Two arc magnets are glued inside a flat-sided motor can. This part presses them apart, into the can's curved walls, while the glue sets and afterwards.

- Datum: the can's front face and the rotor axis. The can's floor is at 0.5 mm, with a 1 mm inside corner radius.
- Magnets: from 3.5 to 24.5 mm. On one flat side their edges face each other across a 60° opening, on radial planes from 6.8 to 8.3 mm radius.
- The can's flat lies 7.2 mm from the axis.
- Rotor core: 13 mm across, from 5.4 to 22.4 mm. In front of it the end insulation is 12.6 mm across from 3.6 mm, and the winding 10.8 mm across from 2.5 mm.
- A plastic cap closes the space at 25 mm.
- Inserted from the open rear end. 300,000 a year.

The opening narrows toward the rotor, so a round wire pushed against both magnet edges is driven outward onto the can's flat. It can't fall into the rotor. That suggests a hairpin of spring wire, one leg on each edge.

With 0.8 mm wire touching the flat, its centre lies 6.8 mm from the axis. Touching the radial edges as well puts the legs 6.9 mm apart. The wire then clears the core by 0.7 mm.

The legs are 19.5 mm long and start level with the core's front face. The round bend lies wholly in front of the core, where only the narrower insulation and winding turn, and stops 1 mm from the can's floor. The legs end at 24.9 mm, so the cap shuts the spring in.

These are its seated sizes. The wire bender leaves the legs wider apart, which gives the push.

The model, in FreeCAD:

```python
"""Magnet spring, as seated.

z = 0 is where the legs start, and z rises toward the can's open rear end:
the can's front face is at z = -5.4, and the rotor axis at x = 0, y = -6.8.
"""

import FreeCAD as App
import Part
from FreeCAD import Vector
from math import cos, radians, sin

CAN_FLATS = 15.4
SHEET = 0.5
MAGNET_ARC = 120
SPRING_WIRE = 0.8
SPRING_LEG = 19.5
SPRING_Y = (CAN_FLATS - SPRING_WIRE) / 2 - SHEET  # the magnets' radial edges wedge it against a flat, away from the rotor
SPRING_R = (SPRING_Y * cos(radians(MAGNET_ARC / 2)) - SPRING_WIRE / 2) / sin(radians(MAGNET_ARC / 2))

leg_end_1 = Vector(SPRING_R, 0, SPRING_LEG)
leg_start_1 = Vector(SPRING_R, 0, 0)
leg_start_2 = Vector(-SPRING_R, 0, 0)
leg_end_2 = Vector(-SPRING_R, 0, SPRING_LEG)

path = Part.Wire([
    Part.LineSegment(leg_end_1, leg_start_1).toShape(),
    Part.Arc(leg_start_1, Vector(0, 0, -SPRING_R), leg_start_2).toShape(),
    Part.LineSegment(leg_start_2, leg_end_2).toShape(),
])
profile = Part.Wire([Part.Circle(leg_end_1, Vector(0, 0, 1), SPRING_WIRE / 2).toShape()])
spring = path.makePipeShell([profile], True, False)

result = spring
Part.show(result)
```
